A camera mast stands on the rover's hood, which is only 1.5 mm aluminium sheet, and the sheet would flex under it. Design the piece that stiffens the hood from below.

Take the mast's axis as datum, x to the rover's left and y to the rear. The mast's foot is held from below by four 3.5 mm tapping screws at x = 30 and 128, y = ±20. An inertial unit inside the foot takes two M4 screws at x = 64 and 92, y = 0. Two cables with plugs that need 18 mm holes pass at x = 0 and x = 114, y = 0.

The hood's rear bend begins at y = 29, so stay clear of it. There is free space forward and to both sides. Expect a hand's push of 50 N at 350 mm above the hood. Two are needed a year.

A push of 50 N at 350 mm puts 17.5 N m into the hood. Bending stiffness grows with the cube of thickness. A 3 mm plate bonded under the 1.5 mm sheet makes 4.5 mm, 27 times as stiff as the sheet alone; even if the bond gave way, the two layers would still be nine times as stiff.

I make it 230 × 140 mm, so that it spreads the load beyond the foot's screws. Most of it lies forward of the mast, since the rear edge must end 2 mm short of the hood's bend.

The plate is flat, with six 4.5 mm holes, two 18 mm holes and 8 mm corner radii. Laser cutting makes it in one step. The material is 5052-H32 sheet, which suits damp air without a coating. It is glued to the hood, and the screws of foot and inertial unit clamp both layers.

The model, in FreeCAD:

```python
"""Mast plate. The mast's axis stands at x = 0, y = MAST_Y; z = 0 is the plate's underside, and the hood lies on its top."""

import FreeCAD as App
import Part
from FreeCAD import Vector

CLEAR = {3: 3.4, 4: 4.5, 5: 5.5, 6: 6.6, 8: 9, 10: 11}  # ISO 273 medium
BRACKET = 3
PLUG_HOLE = 18
UNIT_INSET = 8  # two M4 threads under each unit, this far from its ends
MAST_Y = -142
MAST_FOOT_SCREWS = [(x, y) for x in (30, 128) for y in (-20, 20)]
IMU = (44, 36, 22)
IMU_AT = 78
MAST_PLATE, MAST_PLATE_AT = (230, 140), (55, -185)  # doubles the hood under the mast


def holes(points, diameter, depth):
    return [Part.makeCylinder(diameter / 2, depth, Vector(x, y, 0)) for x, y in points]


def unit_screws(size):
    return [(side * (size[0] / 2 - UNIT_INSET), 0) for side in (-1, 1)]


def shifted(points, by):
    return [(x + by[0], y + by[1]) for x, y in points]


MAST_CABLE_HOLES = [(0, MAST_Y), (IMU_AT + 36, MAST_Y)]
MAST_HOLES = shifted(MAST_FOOT_SCREWS + shifted(unit_screws(IMU), (IMU_AT, 0)), (0, MAST_Y))

corner = Vector(MAST_PLATE_AT[0] - MAST_PLATE[0] / 2, MAST_PLATE_AT[1] - MAST_PLATE[1] / 2, 0)
plate = Part.makeBox(*MAST_PLATE, BRACKET, corner)
plate = plate.makeFillet(8, [e for e in plate.Edges if e.BoundBox.ZLength > BRACKET / 2])
plate = plate.cut(holes(MAST_HOLES, CLEAR[4], BRACKET))
plate = plate.cut(holes(MAST_CABLE_HOLES, PLUG_HOLE, BRACKET))

result = plate
Part.show(result)
```
